- Two jobs in a robot's hollow shoulder joint: to guard the leads from the spinning motor shaft, and to bring the output's angle back to a sensor behind the motor.
- Datum: the reducer's seat, plus toward the output, in mm.
- Reducer output: bore 10.1 from 15 to 40, then a ledge at 40 under a wider recess. From 40.5 up, a cable bush with a 12 bore fills the recess's middle and turns with the output.
- Motor shaft: bore 11, turning at about 400 rpm. Near its end, from -67 to -61, it holds a plastic bush with a 10.03 bore.
- Encoder ring: bore 9.98, 2 wide, from -75.5 to -73.5. It must turn with the output.
- Leads: two of 1.8 mm and one of 2.2 mm, fitted with plugs of 6 × 4 mm.
- Greased, closed joint; only friction loads it.
- 60 a year.

The plugs set the bore. Their diagonal is 7.2 mm, so 8 mm lets them through. A 1 mm wall then gives 10 mm outside, which leaves 0.5 mm to the spinning shaft.

The tube is 116.5 mm long. At the output end a collar, 11 mm across and 1 mm long, stands on the reducer's ledge. It sets the depth while the glue hardens, and with it the encoder ring's place 115 mm away. The tail runs in the bush with 0.03 mm of play, so the ring stays centred.

It is sawn from drawn 6061-T6 tube and ground down to 10 mm up to the collar. Grinding gives the fits for bush and ring on a wall too thin to turn easily. The bush rubs on it whenever the motor turns, so it is of self-lubricating plastic.

The leads bend into the tail and twist there as the joint turns, and a square edge could cut their insulation. So the bore has a 0.3 mm radius at both ends. The encoder ring is 0.02 mm tight and would have nothing to start on at a square end, so the tail has a 0.3 mm chamfer outside. The ring still grips on 1.7 mm of its 2 mm width, and 0.4 mm of the wall stays flat between chamfer and radius.

CAD program (build123d, mm):

```python
"""Shoulder liner."""

import math
from collections import namedtuple
from functools import cache
from build123d import *

def polar(radius, angle):
    return radius * math.cos(math.radians(angle)), radius * math.sin(math.radians(angle))


def ring(pcd, count, start=0):
    return [polar(pcd / 2, start + k * 360 / count) for k in range(count)]


class Joint(namedtuple("Joint", "size drum reducer length pcd screw grip flange flange_pcd flange_screw flange_count stator stack winding gap rotor room tail ratio inlet")):
    stack_top = property(lambda j: -8 - j.winding)
    stack_end = property(lambda j: j.stack_top - j.stack)
    plate_z = property(lambda j: j.stack_end - j.winding - 4)
    brake_z = property(lambda j: j.plate_z - PLATE_T)
    end = property(lambda j: j.brake_z - j.tail)
    cable_z = property(lambda j: j.brake_z - 6)
    screws = property(lambda j: ring(j.pcd, 12, 15))
    flange_screws = property(lambda j: ring(j.flange_pcd, j.flange_count, 180 / j.flange_count))
    flange_dowel = property(lambda j: (j.flange_pcd / 2, 0))
    plate_screws = property(lambda j: ring((j.stator + j.room) / 2, 3, 60 + j.inlet))


LARGE = Joint(32, 122, 112, 43, 100, 5, 27, 80, 57, 6, 12, 70, 26, 5, 51, 40, 84, 22, 160, 90)
PLATE_T = 7
LINER_TAIL = 20.5
LINER_D = 10
LINER_COLLAR = (11, 1)
LINER_EDGE = 0.3  # radius at both ends of the bore, for the leads, and chamfer on the tail, for the encoder ring
COUPLING = (13, 4, 11)


def turned(*profile, mode=Mode.ADD):
    """Revolves a closed profile of (diameter, z) about z; a third number chamfers that corner."""
    spots, points = [Vector(p[0] / 2, p[1]) for p in profile], []
    for k, (spot, given) in enumerate(zip(spots, profile)):
        beside = spots[k - 1], spots[(k + 1) % len(spots)]
        points += [spot + (other - spot).normalized() * given[2] for other in beside] if len(given) > 2 else [spot]
    with BuildSketch(Plane.XZ) as section:
        Polygon(*[(p.X, p.Y) for p in points], align=None)
    revolve(section.sketch.faces(), Axis.Z, mode=mode)


def sleeve(outside, bore, z0, z1, mode=Mode.ADD):
    turned((bore, z0), (outside, z0), (outside, z1), (bore, z1), mode=mode)


def liner_span(j, turret=False):
    """The cable tube brings the output's angle back to its encoder ring behind the drive, and in the turret on to the slip ring."""
    return j.brake_z - LINER_TAIL - turret * COUPLING[1], j.length - 3


def liner(j, turret=False):
    tail, head = liner_span(j, turret)
    with BuildPart() as tube:
        turned((LINER_D - 2, tail), (LINER_D, tail, LINER_EDGE), (LINER_D, head), (LINER_D - 2, head))
        sleeve(LINER_COLLAR[0], LINER_D - 2, head, head + LINER_COLLAR[1])
        fillet(tube.edges().filter_by(GeomType.CIRCLE).sort_by(SortBy.RADIUS)[:2], LINER_EDGE)  # the bore's two ends
    return tube.part


@cache
def make_shoulder_liner():
    return liner(LARGE)


result = make_shoulder_liner()
```
